Spare entry on a robot, through which a user may later lead air or paint hoses into the arm.
- Seat: a flat machined boss, 99 mm across, with a 48 mm hole and four M5 threads, 12 deep, on a 74 mm circle. A 1 mm gasket lies between, 0.8 as fitted.
- It holds a plastic insert, 53.8 mm across and 30 long, drilled for hoses. The insert stands 8 mm out and must come out from outside while the fitting stays on.
- Load: a hand's pull on the hoses.
- Overspray and wiping; painted surroundings.
- Two on each robot, 800 a year.

The insert decides the inside. A 54 mm bore, 22 mm deep, takes it with 0.2 mm of play and leaves 8 mm standing out. Below, the bore narrows to the boss's 48 mm, and that 3 mm shoulder stops the insert from being pushed in. An M6 set screw from the side, 20 mm above the seat, grips it, so the insert changes without touching the fitting.

The body is a thick ring, 98 mm across and 35 high: turned and drilled 6061-T6, then painted. At 800 a year this needs no tool of its own.

Four M5 × 40 run the full height. Their heads are sunk 6 mm, below the wiped face, and they reach 10.2 mm into the boss. The 9 mm counterbores leave 5.5 mm of wall to the insert's bore. The outer edge has a 5 mm round, and the rim is plain but for the set screw's hole. Neither the insert, the screws, the hoses nor any other part needs a notch or a dimple there. A notch 4 mm wide and up to 10 mm deep would gather overspray where no cloth reaches, and would have to be milled besides.

CAD program (CadQuery, mm):

```python
"""Hose fitting."""

import math
import cadquery as cq

LEAD_IN = 0.5
METRIC = {3: (0.5, 5.5, 2.5, 3.4), 4: (0.7, 7, 3, 4.5), 5: (0.8, 8.5, 4, 5.5), 6: (1.0, 10, 5, 6.6),
          8: (1.25, 13, 6, 9), 10: (1.5, 16, 8, 11), 12: (1.75, 18, 10, 13.5)}
FITTING = dict(d=98, long=35, pcd=74, bore=48, mouth=54, edge=5, sunk=6, clamp_z=20)


def counterbore(m):
    return math.ceil(METRIC[m][1] + 0.5)


FITTING_SEAT = FITTING["long"] - 14          # the insert's floor lies 8 below this

outer, bore, mouth = FITTING["d"] / 2, FITTING["bore"] / 2, FITTING["mouth"] / 2
top, edge = FITTING["long"], FITTING["edge"]

body = (
    cq.Workplane("XZ")
    .moveTo(bore, 0)
    .lineTo(outer - LEAD_IN, 0)
    .lineTo(outer, LEAD_IN)
    .lineTo(outer, top - edge)
    .tangentArcPoint((outer - edge, top), relative=False)
    .lineTo(mouth + LEAD_IN, top)
    .lineTo(mouth, top - LEAD_IN)
    .lineTo(mouth, FITTING_SEAT - 8)
    .lineTo(bore, FITTING_SEAT - 8)
    .close()
    .revolve(360, (0, 0, 0), (0, 1, 0))
)

# Clearance holes, with counterbores for the heads
body = (
    body.faces(">Z")
    .workplane(origin=(0, 0, top))
    .polarArray(FITTING["pcd"] / 2, 45, 360, 4)
    .cboreHole(METRIC[5][3], counterbore(5), FITTING["sunk"])
)

clamp = (
    cq.Workplane("YZ", origin=(outer, 0, FITTING["clamp_z"]))
    .circle(6 / 2)
    .extrude(-((FITTING["d"] - FITTING["mouth"]) / 2 + 2))
)

result = body.cut(clamp)
```
